To bond twenty arc magnets evenly round a motor's rotor, something has to space them and stay in place afterwards, at up to 80 °C and 4 rev/s. The magnets are 22 long, 3 thick and 15.5 degrees wide, at an 18 degree pitch on a 109 diameter; from their lower end as datum, the rotor has a shoulder at 23.2 with a 2 wide keyway, centred 55.55 from the axis midway between two magnets. The surrounding stator has a 116.2 bore, and 400 rotors are built a year.

Twenty windows that open radially would need a mould full of slides. At 400 a year I print the cage in PA12 powder, which needs no supports and no tool.

It is a thin sleeve, 109.3 inside and 114 outside, so it lies 0.5 below the magnets' faces and can't touch the stator first. Fingers of 2.2 degrees, about 2.1 wide, separate the windows. Each window is 15.8 degrees wide, 0.3 more than its magnet, which leaves room for print tolerance and adhesive. End rings 1.2 high tie the fingers together.

The upper ring lies against the rotor's shoulder and sets the height. A peg of 1.7 enters the keyway and clocks the cage. The windows run 0.3 past the magnets' lower ends, so a long magnet still seats.

The model, in OpenSCAD:

```openscad
// Large magnet cage. Spaces the magnets, each in a window of its own. It lies against the yoke's shoulder, where a peg clocks it

$fn = 96;

// shaft and rotor
rotor_d = 115;
magnet_t = 3;
// stator
sheets = 44;  // the stack is gauged under the press, to a sheet

EDGE = 0.3;
PILOT = 0.1;
POLES = 20;
MAGNET_ARC = 15.5;
SHEET_T = 0.5;
CAGE_T = 1.2;
CAGE_PLAY = 0.3;
CAGE_SINK = 0.5;
FINGER_ARC = 2.2;
CAGE_KEY_W = 2;
FINGER_ANGLE = (MAGNET_ARC + 360 / POLES) / 2;  // between the first two magnets

stack_h = sheets * SHEET_T;
yoke_d = rotor_d - 2 * magnet_t;
cage_key_r = (yoke_d + CAGE_KEY_W + PILOT) / 2;

inner = yoke_d + CAGE_PLAY;
outer = rotor_d - 2 * CAGE_SINK;
bottom = -CAGE_PLAY - CAGE_T;
top = stack_h + CAGE_T;

module ring_section(inner_d, outer_d, z0, z1) {
    translate([inner_d / 2, z0])
        square([(outer_d - inner_d) / 2, z1 - z0]);
}

module window() {
    rotate_extrude(angle = 360 / POLES - FINGER_ARC)
        ring_section(inner - 1, outer + 1, -CAGE_PLAY, stack_h);
}

module cage() {
    difference() {
        rotate_extrude($fn = 240)
            polygon([
                [inner / 2, bottom],
                [outer / 2 - EDGE, bottom],
                [outer / 2, bottom + EDGE],
                [outer / 2, top],
                [inner / 2 + EDGE, top],
                [inner / 2, top - EDGE]
            ]);
        for (k = [0 : POLES - 1])
            rotate(FINGER_ANGLE + FINGER_ARC / 2 + k * 360 / POLES)
                window();
    }
    rotate(FINGER_ANGLE)
        translate([cage_key_r, 0, top - CAGE_T / 2])
            cylinder(d = CAGE_KEY_W - CAGE_PLAY, h = CAGE_T / 2 + CAGE_KEY_W);
}

cage();
```
